In a moving-magnet scanner motor, something has to lead the magnet's flux round the outside of the coils. Design that piece, at 6,000 a year. Datum: its front end, on the motor's axis.

- Outside: an aluminium bore of Ø9.8; a step in that bore stops the piece at z = 0.
- Inside: two saddle coils, Ø7.64 outside, from z = 0.9 to 17.1, potted in place.
- Magnet: Ø3.38, z = 2 to 16, magnetised across, turning on the axis. Expect about 0.3 T at the coils.
- Behind: a plastic flange, Ø9.6, bears on the rear end at z = 17.3.
- Coil heat passes outwards through it.
- Indoor air with some haze.

The piece must be magnetically soft and fill the ring between coils and housing. A plain sleeve does it, turned from free-cutting 11SMnPb30, which is soft enough for this flux and quick to machine. The bore is reamed in the same chucking as the outside, so the gap round the magnet stays even, and blackening slows rust.

The outside is 9.78 mm, leaving 0.02 mm for adhesive. The bore is 7.8 mm, 0.08 mm clear of the coils all round for resin. That leaves a wall of 0.99 mm. Half the magnet's flux returns through each side: 0.3 T × 3.9 mm / 0.99 mm = 1.2 T, below where such steel saturates.

At 17.3 mm it covers the whole winding and overlaps the magnet by more than 1 mm at each end. All four edges have 0.3 mm chamfers, to lead it into the housing and over the coils.

The part in OpenSCAD (millimetres):

```openscad
// Back iron.

$fn = 96;

FIT = 0.02;  // play of bonded seats
LEAD_IN = 0.3;
STATOR_D = 9.8;
IRON_BORE = 7.8;
IRON_L = 17.3;

r_in = IRON_BORE / 2;
r_out = (STATOR_D - FIT) / 2;

rotate_extrude()
    polygon([
        [r_in + LEAD_IN, 0],
        [r_out - LEAD_IN, 0],
        [r_out, LEAD_IN],
        [r_out, IRON_L - LEAD_IN],
        [r_out - LEAD_IN, IRON_L],
        [r_in + LEAD_IN, IRON_L],
        [r_in, IRON_L - LEAD_IN],
        [r_in, LEAD_IN]
    ]);
```
